The battery of a small quadcopter is a soft foil pouch, 8.5 g, 20 mm wide. Its rear half lies on a padded radio module, and its front half hangs free over the circuit board. We need a support for that front half.

- The pouch's flat underside is held 4.15 mm above the board by a retainer that presses it down.
- Along the craft, the free strip between the radio module and a camera socket's solder tails is 14 mm long. Small components share it, so take little of it.
- The support must stay put when the battery is taken out, and must not mark or pierce the foil.
- It should keep light pressure on the pouch through landings and vibration.
- Quantity: 5,000 a year.

Foil must not rest on anything hard, and the support has to push back a little, so this is a block of soft foam, die-cut from self-adhesive sheet. The adhesive keeps it on the board when the battery comes out.

It is 5 mm thick for a 4.15 mm gap. The 0.85 mm of squeeze is 17% of its height, enough to stay in contact through vibration without lifting the pouch hard against its retainer. The plan is 11 x 5 mm. The 11 mm runs across the pouch and steadies it against rocking, while 5 mm along the craft takes about a third of the free strip. As wide along the craft as it is tall, the block doesn't fold over under load. The corners have 1 mm radii.

The model, in build123d:

```python
"""Cell rest. Carries the half of the cell that overhangs the radio module."""

from build123d import *

REST = (11, 5, 5)
PAD_R = 1


def foam_pad(width, length, thickness):
    with BuildPart() as pad:
        with BuildSketch():
            RectangleRounded(width, length, PAD_R)
        extrude(amount=thickness)
    return pad.part


result = foam_pad(*REST)
```
